This is one of the two upper guides in the 930 mm wide frame of a forklift bale clamp, on which a carrier with a greased plastic lining slides and hangs its arm's weight. Measured back from the guide's front face, the lining's pocket is 22.6 mm deep and 32.6 mm high, its rear mouth is 16 mm high, the carrier ends at 38.5 mm, and the frame's 15 mm beam, to which the guide is fastened, starts at 45 mm. When the clamp grips, the carrier bears on the front face at the guide's outer end and pulls it forward further in, with about 24 kN at each place; dust is everywhere, carriers may be slightly bowed, and 400 are needed a year.

A head held in a pocket and reached through a narrow mouth gives a T section. The head is 32 x 22 mm, which leaves 0.6 mm of play in the lining. The web is 14 mm thick, 1 mm clear of the mouth on each side, and reaches back 45 mm to the beam.

If the 24 kN pull spreads over only 100 mm of length, the web sees 24,000 / (100 x 14) = 17 MPa. S355 is ample, and it welds to the beam without trouble.

The rail is milled from flat bar, since 400 a year don't pay for a rolled profile. The sliding faces stay bare and greased, because paint would wear off into the lining.

Over the last 100 mm at each end the front face falls away by 0.7 mm. Without this, a bowed carrier would bear on the rail's end edge and cut into the plastic.

CAD program (FreeCAD, mm):

```python
"""Rail."""

import FreeCAD as App
import Part
from FreeCAD import Vector

FRAME_W = 930
HEAD_H, HEAD_T, WEB_T, RAIL_D = 32, 22, 14, 45  # milled from flat bar, not a rolled profile
RUNOUT_L = 100
RAIL_RUNOUT = 0.7
CARRIER_H = 65


def runout(end, way, face, inward, deep):
    """The thin wedge that comes off the face at y, from the end at x along way."""
    z = -CARRIER_H / 2
    outline = Part.makePolygon([
        Vector(end, face, z),
        Vector(end + way * RUNOUT_L, face, z),
        Vector(end, face + inward * deep, z),
        Vector(end, face, z),
    ])
    return Part.Face(outline).extrude(Vector(0, 0, CARRIER_H))


slim = 0

head_h = HEAD_H - 2 * slim
web_t = WEB_T - 2 * slim
head = Part.makeBox(FRAME_W, HEAD_T, head_h, Vector(-FRAME_W / 2, 0, -head_h / 2))
web = Part.makeBox(FRAME_W, RAIL_D, web_t, Vector(-FRAME_W / 2, 0, -web_t / 2))
rail = head.fuse(web).removeSplitter()
for s in (1, -1):
    rail = rail.cut(runout(s * FRAME_W / 2, -s, 0, 1, RAIL_RUNOUT))

result = rail.removeSplitter()
Part.show(result)
```
